Job: join a thumb-pushed slide to a feed screw in a pipe cutter, and let go on demand. Datum is the pivot, a 3 mm pin; x runs toward the knob, y toward the screw.

- Screw: Tr 8 x 1.5 left-hand, 7.9 mm over its crests, axis at y 7.8.
- Space for the thread: x 8 to 21.5, 8.6 mm wide, down to y -1.5. Elsewhere the slot is 5.3 mm wide. It opens through the slide's underside from x -12.3 to 4.1.
- The slot's floor under the tail is at y -3.2.
- A spring, 4.5 mm outside and 8 mm long as fitted, stands on y -9.1 at x 10 and pushes up with 2.5 N.
- The thumb presses upward from below the slide, ahead of the pivot, at about y -15. Unloaded release takes 15 N or less.
- The tube's push on the slide, toward the knob, must tighten the engagement: 1,000 N in use, 2,300 N at worst. A light thumb push the other way must ratchet.
- 50,000 a year.

A rocker does all of this if its pivot lies below the thread. The tube's push then acts about 5 mm above the pin and swings the teeth in; a push the other way cams them out.

I mould it from 42CrMo4 powder, with a side core for the threads, then harden and blacken it. Milling a part-thread on a lever would be slow at this volume.

The lever is 5 mm thick. The nut widens to 8.2 mm and is 12 mm long, which gives eight teeth to share the load. Pressing the button swings the tail 7.5 degrees. The front tooth drops 8.5 x sin 7.5° = 1.1 mm, enough to leave a thread engaged 0.7 mm deep. The rear teeth drop further, so they can wrap higher round the screw. The underside is sloped to lie flat on the slot's floor when pressed.

The spring's 33 N mm at full press needs about 3 N at the button's front end and 11 N at its middle. Grooves stop the thumb slipping.

CAD program (CadQuery, mm):

```python
"""Catch. The origin is the cutting wheel's axis; the pivot, the brief's datum, is at x 46.5, y 3.7."""

import math
import cadquery as cq

FEED_Y = 11.5  # axis of feed screw and knob
CATCH_W, CATCH_PIVOT, CATCH_HOLE, CATCH_SWING = 5, (46.5, 3.7), 3.1, 7.5
BUTTON_RUN, BUTTON_GROOVES = [(36.2, -12.2), (43.5, -11), (50.4, -8.3)], 10
NUT_X, NUT_L, NUT_W, NUT_LOW, NUT_BORE, BACKLASH = 55, 12, 8.2, 5.5, 6.5, 0.25  # eight teeth
NUT_TOP = [(NUT_X + NUT_L, 10.3), (NUT_X, 9)]  # the rear teeth swing further, so they wrap further
CATCH_FLOOR, CATCH_SPRING_AT = 0.5, (56.5, -5.4)
CATCH_SPRING = {"wire": 0.4, "outer": 4.5, "active_coils": 6, "free_length": 12, "fitted_length": 8}
SCREW_D, CREST_D, PITCH, ROOT_D, ROOT_W, FLANK = 8, 7.9, 1.5, 6.2, 0.55, 15
SCREW_TIP = 39
KNOB_TURN = 216
SPINDLE = cq.Location((0, FEED_Y, 0), (0, 1, 0), 90) * cq.Location((0, 0, 0), (0, 0, 1), KNOB_TURN)


def tan(degrees):
    return math.tan(math.radians(degrees))


def thread_grooves(root_d, root_w, start, turns):
    """Turns of a left-hand trapezoidal groove about z, from that height."""
    rise = SCREW_D / 2 + 0.2 - root_d / 2
    helix = cq.Wire.makeHelix(PITCH, PITCH, root_d / 2, lefthand=True)
    turn = (
        cq.Workplane("XZ")
        .polyline([(root_d / 2 + r, side * (root_w / 2 + r * tan(FLANK))) for r, side in ((0, -1), (rise, -1), (rise, 1), (0, 1))])
        .close()
        .sweep(cq.Workplane(obj=helix), isFrenet=True)
    )
    # half a turn on, so that the turns join on the side away from the part-nut
    return [turn.val().moved(cq.Location((0, 0, start + (k + 0.5) * PITCH), (0, 0, 1), 180)) for k in range(turns)]


def nut_core():
    """The screw as the part-nut sees it: with backlash, most of it on the side toward which the teeth swing out."""
    tip_w = ROOT_W + (NUT_BORE - ROOT_D) * tan(FLANK) - BACKLASH
    first = SCREW_TIP + ((NUT_X - SCREW_TIP) // PITCH - 2) * PITCH - 0.45 * BACKLASH
    core = (
        cq.Workplane("XY", origin=(0, 0, NUT_X - 0.5))
        .circle(CREST_D / 2 + 0.02)
        .extrude(NUT_L + 1)
        .rotate((0, 0, 0), (0, 0, 1), 100)
    )
    grooves = thread_grooves(NUT_BORE, tip_w, first, math.ceil(NUT_L / PITCH) + 5)
    return cq.Workplane(obj=core.val().cut(*grooves).clean().moved(SPINDLE))


def catch_outside():
    x, y = CATCH_PIVOT
    spring_x, seat = CATCH_SPRING_AT[0], CATCH_SPRING_AT[1] + CATCH_SPRING["fitted_length"]

    def under(at):  # lies flat on the floor when pressed
        return (at, y - (y - CATCH_FLOOR) / math.cos(math.radians(CATCH_SWING)) + (at - x) * tan(CATCH_SWING))

    lever = (
        cq.Workplane("XY", origin=(0, 0, -CATCH_W / 2))
        .moveTo(*BUTTON_RUN[0])
        .threePointArc(BUTTON_RUN[1], BUTTON_RUN[2])
        .polyline(
            [(50, -6), (49.8, 0.4), (51.1, 1.9), (spring_x - 2.6, 1.9), (spring_x - 2.6, seat), (spring_x + 2.6, seat), under(spring_x + 3.4),
             under(NUT_X + NUT_L), *NUT_TOP, (NUT_X, 7.1), (x - 2.5, 6.9), (36.2, -2.5)],
            includeCurrent=True,
        )
        .close()
        .extrude(CATCH_W)
        .edges("|Z")
        .filter(lambda e: e.Center().x < 51)
        .fillet(0.9)
    )

    button = cq.Edge.makeThreePointArc(*[cq.Vector(*p) for p in BUTTON_RUN])
    grooves = [button.positionAt((k + 1.3) / (BUTTON_GROOVES + 1.6)).toTuple()[:2] for k in range(BUTTON_GROOVES)]
    holes = (
        cq.Workplane("XY", origin=(0, 0, -CATCH_W / 2))
        .pushPoints(grooves)
        .circle(0.4)
        .moveTo(*CATCH_PIVOT)
        .circle(CATCH_HOLE / 2)
        .extrude(CATCH_W)
    )

    # the part-nut is wider than the lever
    nut = (
        cq.Workplane("XY", origin=(0, 0, -NUT_W / 2))
        .polyline([(NUT_X, NUT_LOW), (NUT_X + NUT_L, NUT_LOW), *NUT_TOP])
        .close()
        .extrude(NUT_W)
    )
    return lever.cut(holes).union(nut)


result = catch_outside().cut(nut_core())
```
